- Middle front cover of a floor robot; it frames the display and a small camera. 2,000 a year.
- Datum: floor, centre line; y rearward, z up.
- Outer surface: front at y = −290, flanks at x = ±251.2 (at y = −80), all at z = 237 and leaning in 2.5°; the flanks also close in 0.6° a side toward the front; corners R 50.
- Seams: z = 338 and 558, and y = −80 at the rear cover. The lower and rear covers have tongues 5 long, 1.7 inside the surface; the upper has a lip 1.4 thick, 5 long.
- Steel plate behind: front face y = −256, 4.5 holes at x = ±164, z = 378 and 543.
- Display: glass 223 × 125, flush, centre z = 464.5; its body, 235 × 141, lies 3 to 12 behind the glass's face. Its brackets land at x = ±80: z = 379, y = −271.4 and z = 549, y = −264.8.
- Camera: 15 diameter, z = 362; board face y = −274, holes at x = ±13.
- Indoors, wiped with detergent; visible.

The cover needs a visible face, three lap joints and ten fixing points at different depths. Injection moulding in PC-ABS gives all of them in one piece; paint gives the finish. The wall is 3 mm.

It leaves the mould along y. The level upper and lower edges have no draft that way, so slides form them. The lower and rear edges carry a 1.4 lip, which covers the neighbours' tongues with 0.3 to spare. The upper edge steps in 1.7 to a 1.3 tongue under the next cover's lip. Visible gaps are 0.8.

Four bosses reach back to the steel plate at y = −256 and take 4.2 thread-forming screws. Their cores run about 26 deep in the lower pair and 19 in the upper, so that no boss is solid behind the painted face. Four shorter bosses carry the display's brackets and two the camera board. At the foot, the ring round the core is about 3 thick in the long bosses and 2.3 in the display's, where 60% of the wall, 1.8, is the usual limit: on a plain wall, sink marks could show through the paint. So the inside of the wall has a groove 1 deep and about 2 wide round the feet of these eight, and their cores end 1 deep in the wall. The largest circle that fits into the section of a long boss's foot is then 2 + 3.1²/(4 × 2) = 3.2 across; a ring of 1.8 on the plain wall would give 3 + 1.8²/(4 × 3) = 3.3. The display opening is 223.6 × 125.7, so the glass sits in a gap of about 0.3. The camera's hole is 15.3.

The model, in FreeCAD:

```python
"""Front shell."""

import FreeCAD as App
import Part
from FreeCAD import Vector
from math import radians, tan

FORE = Vector(0, -1, 0)
SIDES = (-1, 1)
WALL = 3
FOOT_GROOVE = 1  # depth of the groove round a thick boss's foot, and of its core's end in the wall, against sink marks
BODY_Z, BODY_HALF, BODY_FRONT, LEAN = 237, 251.2, -290, 2.5  # half width at the seam of front and rear covers
SEAM_Y = -80  # the rear shell alone uncovers battery, fuses and electronics
BODY_R = 50
FLANK_DRAFT = 0.6
SEAM_Z, SEAM_GAP, LAP, LIP, TONGUE = (338, 558), 0.8, 5, 1.4, 1.7
DISPLAY_Z, DISPLAY_W, DISPLAY_H, DISPLAY_BACK = 464.5, 223, 125, 12
DISPLAY_BAR_X = 80
DISPLAY_BAR_BEND = 75
DISPLAY_BAR_HOLE = 10
EYE_Z, EYE_D, EYE_BOARD_Y, EYE_SCREW_X = 362, 15, -274, 13
SHEET = 2
THIN = 1.5
BULKHEAD_Y = -256


def slope(angle):
    return tan(radians(angle))


def front_y(z):
    return BODY_FRONT + (z - BODY_Z) * slope(LEAN)


def sunk(places, depth):
    return [place + FORE * depth for place in places]


DISPLAY = App.Placement(Vector(0, front_y(DISPLAY_Z), DISPLAY_Z), App.Rotation(Vector(1, 0, 0), 90 - LEAN))
BAR_ENDS = [DISPLAY.multVec(Vector(0, s * DISPLAY_BAR_BEND, -DISPLAY_BACK)) for s in SIDES]
SHELL_SCREWS = [Vector(s * 164, BULKHEAD_Y + SHEET, z) for s in SIDES for z in (378, 543)]
EYE_SCREWS = [Vector(s * EYE_SCREW_X, EYE_BOARD_Y + 1.6, EYE_Z) for s in SIDES]
BAR_SCREWS = [Vector(x * DISPLAY_BAR_X, end.y + THIN, end.z + s * DISPLAY_BAR_HOLE) for x in SIDES for s, end in zip(SIDES, BAR_ENDS)]


def block(x, y, z):
    """A box between two values on each axis."""
    (x0, x1), (y0, y1), (z0, z1) = sorted(x), sorted(y), sorted(z)
    return Part.makeBox(x1 - x0, y1 - y0, z1 - z0, Vector(x0, y0, z0))


def across(half):
    return (-half, half)


ALL = across(900)


def rod(d, length, place, d1=None):
    """A cylinder, or a cone that ends at d1, that runs forward from a place."""
    if d1 is None:
        return Part.makeCylinder(d / 2, length, place, FORE)
    return Part.makeCone(d / 2, d1 / 2, length, place, FORE)


def pilots(places, screw, depth):
    """Cored holes for thread-forming screws."""
    return [rod(PILOT[screw], depth, place, PILOT[screw] - 2 * depth * slope(0.55)) for place in places]


def bosses(places, d, length, within):
    """Drafted screw bosses from each place to the wall, trimmed to a solid that ends inside that wall."""
    return [rod(d, length, place, d + 2 * length * slope(0.75)).common(within) for place in places]


def panel(x, y, z, r):
    """A box between two values on each axis, with its edges along y rounded."""
    box = block(x, y, z)
    edges = [e for e in box.Edges if e.BoundBox.XLength < 0.01 and e.BoundBox.ZLength < 0.01]
    return box.makeFillet(r, edges)


def faceted(faces, inset, stock):
    """What lies behind all the given planes (point, outward normal)."""
    solid = stock
    for point, normal in faces:
        normal = Vector(normal).normalize()
        outside = Part.makeBox(4000, 4000, 1000, Vector(-2000, -2000, 0))
        outside.Placement = App.Placement(point - normal * inset, App.Rotation(Vector(0, 0, 1), normal))
        solid = solid.cut(outside)
    return solid


PILOT = {2.9: 2.3, 3.5: 2.8, 4.2: 3.3}


def hull(inset):
    """The front half of the body, or a surface so far inside it, open-ended above and below. It runs a little past the seam."""
    faces = [(Vector(0, BODY_FRONT, BODY_Z), Vector(0, -1, slope(LEAN)))]
    faces += [(Vector(s * BODY_HALF, SEAM_Y, BODY_Z), Vector(s, -slope(FLANK_DRAFT), slope(LEAN))) for s in SIDES]
    half = faceted(faces, inset, block(ALL, (SEAM_Y + 10 + inset, -400), ALL))
    edges = [e for e in half.Edges if e.CenterOfMass.y < SEAM_Y - 100 and e.BoundBox.ZLength > 100]
    return half.makeFillet(BODY_R - inset, edges)


def front_cover(low, high):
    """The front wall between two seams: a lip below, a tongue above, and a lip over the rear shell's tongue."""
    gap = SEAM_GAP / 2
    cover = hull(0).common(block(ALL, (-400, SEAM_Y - gap), (low + gap, high + LAP)))
    cover = cover.cut(hull(WALL))
    lip = hull(LIP)
    cover = cover.cut(lip.common(block(ALL, (SEAM_Y - LAP - 1, SEAM_Y + 20), ALL)))
    cover = cover.cut(lip.common(block(ALL, ALL, (0, low + LAP + gap))))
    cover = cover.cut(block(ALL, ALL, (high - gap, 900)).cut(hull(TONGUE)))
    return cover.removeSplitter()


def cover_bosses(cover, screws, sheet=SHEET, screw=4.2):
    """Bosses behind the painted face, each with a drafted groove about 2 wide round its foot."""
    ends, wide = sunk(screws, sheet), 2 * screw + 5
    within = hull(WALL - FOOT_GROOVE)
    for end in ends:
        cover = cover.cut(rod(wide, 36, end, wide - 72 * slope(0.75)).common(within))
    for boss in bosses(ends, 2 * screw, 36, hull(WALL / 2)):
        cover = cover.fuse(boss)
    for end in ends:
        for pilot in pilots([end], screw, end.y - front_y(end.z) - WALL + FOOT_GROOVE):
            cover = cover.cut(pilot)
    return cover.removeSplitter()


shell = front_cover(*SEAM_Z)
shell = shell.cut(panel(across(DISPLAY_W / 2 + 0.3), (BULKHEAD_Y - 50, BULKHEAD_Y), (DISPLAY_Z - DISPLAY_H / 2 - 0.4, DISPLAY_Z + DISPLAY_H / 2 + 0.3), 1.5))
shell = shell.cut(rod(EYE_D + 0.3, 50, Vector(0, BULKHEAD_Y, EYE_Z)))
shell = cover_bosses(shell, SHELL_SCREWS)
shell = cover_bosses(shell, BAR_SCREWS, THIN, 3.5)
ends = sunk(EYE_SCREWS, 1.6)
for boss in bosses(ends, 5.8, 14, hull(WALL / 2)):
    shell = shell.fuse(boss)
for pilot in pilots(ends, 2.9, 8.4):
    shell = shell.cut(pilot)

result = shell.removeSplitter()
Part.show(result)
```
